- An ampoule lift hangs on two horizontal arms in front of a steel upright. Each arm grips the upright like a fork; this part is one prong, and every arm has two.
- Datum: the M10 bolt that crosses the upright's middle from side to side.
- Upright: 50 mm square tube with 2.5 mm walls, powder-coated before the arm goes on. Where the bolt crosses it, a steel sleeve is welded in flush with both sides and takes the bolt's clamping force.
- Arm: 50 mm square tube with 4 mm corner radii. Its end butts against the upright's front face, 25 mm in front of the bolt.
- The lift hangs 233 mm in front of the bolt. If the ampoule jams, each arm takes 1.2 kN downward and 1.8 kN sideways there.
- The lift must stay in line with the furnace, so the fork may not work loose.
- Room temperature, indoors.
- 48 a year.

In a jam the prongs are mainly pulled. The sideways force puts 1.8 kN × 233 / 56 = 7.5 kN into one of them, as their middles are 56 mm apart. The downward force levers the arm's end against the upright, 25 mm below the bolt, and adds 1.2 kN × 233 / 25 / 2 = 5.6 kN. Beside the bolt hole, (40 − 11) × 6 = 174 mm² carries these 13 kN at 75 MPa. S235 yields at 235 MPa.

So each lug is a flat plate, laser-cut from 6 mm steel, 100 × 40 mm. A height of 40 mm keeps it on the flat of the arm's side, which is 42 mm between the corner radii. It overlaps the arm by 55 mm for the welds.

The 11 mm hole sits 20 mm from the end, half the lug's height, so 14.5 mm of steel surrounds it on three sides.

The pair is welded over a shim and passes the coated upright with 0.5 mm to spare; the bolt then draws it tight.

CAD program (OpenSCAD, mm):

```openscad
// Arm lug.

$fn = 96;

M10 = 10;
CLEAR_M10 = 11;  // hole for the M10 screw
PLATE_CORNER_R = 4;
// welded over a shim, each pair passes the coated upright by 0.5 until its bolt draws it shut
LUG_T = 6;
ARM_LUG_L = 100;
ARM_LUG_H = 40;
eps = 0.01;

module rectangle_rounded(l, h, r) {
    offset(r = r)
        square([l - 2 * r, h - 2 * r], center = true);
}

module lug() {
    difference() {
        linear_extrude(height = LUG_T)
            translate([(ARM_LUG_L - ARM_LUG_H) / 2, 0])
                rectangle_rounded(ARM_LUG_L, ARM_LUG_H, PLATE_CORNER_R);
        translate([0, 0, -eps])
            cylinder(d = CLEAR_M10, h = LUG_T + 2 * eps);
    }
}

lug();
```
